Each of three small brushless motors in a camera stabiliser needs a core that carries its bearings and its stator. That is 300,000 a year.

Depths count from the rotor's outer face, and angles run anticlockwise, seen from the rotor. Two ball bearings, 6 x 10 x 3 mm, start at 2 and 8 mm. The stator has a 13 mm bore and lies from 3.5 to 8.5 mm; its coils reach 9.5 mm and its air gap is 0.25 mm. A plastic web, 1.4 mm thick, begins at 11.9 mm, with a 0.8 mm board behind it; both have a 13.6 mm hole. Three M1.6 x 4 mm screws come through them at radius 11.5 mm (60°, 180°, 300°). A 1.94 mm peg on the web stands at radius 11.5 mm, 0°, and the stator's 4.9 mm plug at radius 10.7 mm, 152°.

A magnet ring of 11 mm turns with the shaft from 11.7 to 13.7 mm. Bending reaches 0.5 N m, about 80 N on each bearing.

An air gap of 0.25 mm leaves little for runout, so one turned piece carries both bearings and the stator. Aluminium 6061-T6 keeps a press fit that plastic would lose by creep, and it leads heat out of the coils.

The bearings press into 9.99 mm seats from either end, against a land of 8.8 mm bore between them. That land means the lower seat is cut in a second chucking, so the two seats' alignment must be checked.

Outside, a 12.94 mm tube takes the stator, which stops on a 14.6 mm shoulder. The 28 mm flange starts at 9.9 mm, 0.4 mm clear of the coils. It is 2 mm thick. The 4 mm screws pass 2.2 mm of board and web, so 1.8 mm of thread engages, 1.1 diameters.

A 13.5 mm spigot, 2 mm long, centres the web and reaches 0.6 mm into the board. Its 11.8 mm bore clears the magnet by 0.4 mm.

CAD program (CadQuery, mm):

```python
"""Bearing sleeve. Z = 0 is the rotor's outer face and depths run toward -Z; angles run anticlockwise, seen from the rotor."""

import math
import cadquery as cq

STATOR_SCREW = (1.6, 4, 3.2, 1.3)
STATOR_HOLES = [(11.5, a) for a in (60, 180, 300)]
STATOR_DOWEL = (11.5, 0)
DOWEL_D = 2
LEAD_HOLE = (10.7, 152)
LEAD_HOLE_D = 5
STACK_TOP = 3.5
STACK = 5
BEARING = (6, 10, 3)  # MR106ZZ
BEARING_TOPS = (2, 8)
BEARING_LAND = 8.8
BEARING_SEAT = 9.99
FLANGE_D, FLANGE_TOP, FLANGE_BACK, SEAT_D, SLEEVE_D = 28, 9.9, 11.9, 14.6, 12.94
SPIGOT_D = 13.5
SPIGOT_BORE = 11.8
SPIGOT_END = 13.9
LEAD_IN = 0.3


def sin(angle):
    return math.sin(math.radians(angle))


def cos(angle):
    return math.cos(math.radians(angle))


def polar(radius, angle):
    return radius * cos(angle), radius * sin(angle)


def turned(points):
    """A section (r, z), revolved about Z."""
    return cq.Workplane("XZ").polyline(points).close().revolve(360, (0, 0), (0, 1))


seat, land, tube, c = BEARING_SEAT / 2, BEARING_LAND / 2, SLEEVE_D / 2, LEAD_IN
top, upper, lower, bottom = -BEARING_TOPS[0], -BEARING_TOPS[0] - BEARING[2], -BEARING_TOPS[1], -BEARING_TOPS[1] - BEARING[2]
sleeve = turned([(seat + c, top), (tube - c, top), (tube, top - c), (tube, -STACK_TOP - STACK), (SEAT_D / 2, -STACK_TOP - STACK), (SEAT_D / 2, -FLANGE_TOP),
                 (FLANGE_D / 2, -FLANGE_TOP), (FLANGE_D / 2, -FLANGE_BACK), (SPIGOT_D / 2, -FLANGE_BACK), (SPIGOT_D / 2, c - SPIGOT_END),
                 (SPIGOT_D / 2 - c, -SPIGOT_END), (SPIGOT_BORE / 2, -SPIGOT_END), (SPIGOT_BORE / 2, bottom), (seat + c, bottom), (seat, bottom + c),
                 (seat, lower), (land, lower), (land, upper), (seat, upper), (seat, top - c)])
sleeve = (
    sleeve.copyWorkplane(cq.Workplane("XY"))
    .pushPoints([polar(*h) for h in STATOR_HOLES])
    .hole(STATOR_SCREW[0])
    .pushPoints([polar(*LEAD_HOLE)])
    .hole(LEAD_HOLE_D)
    .pushPoints([polar(*STATOR_DOWEL)])
    .hole(DOWEL_D)
)

result = sleeve
```
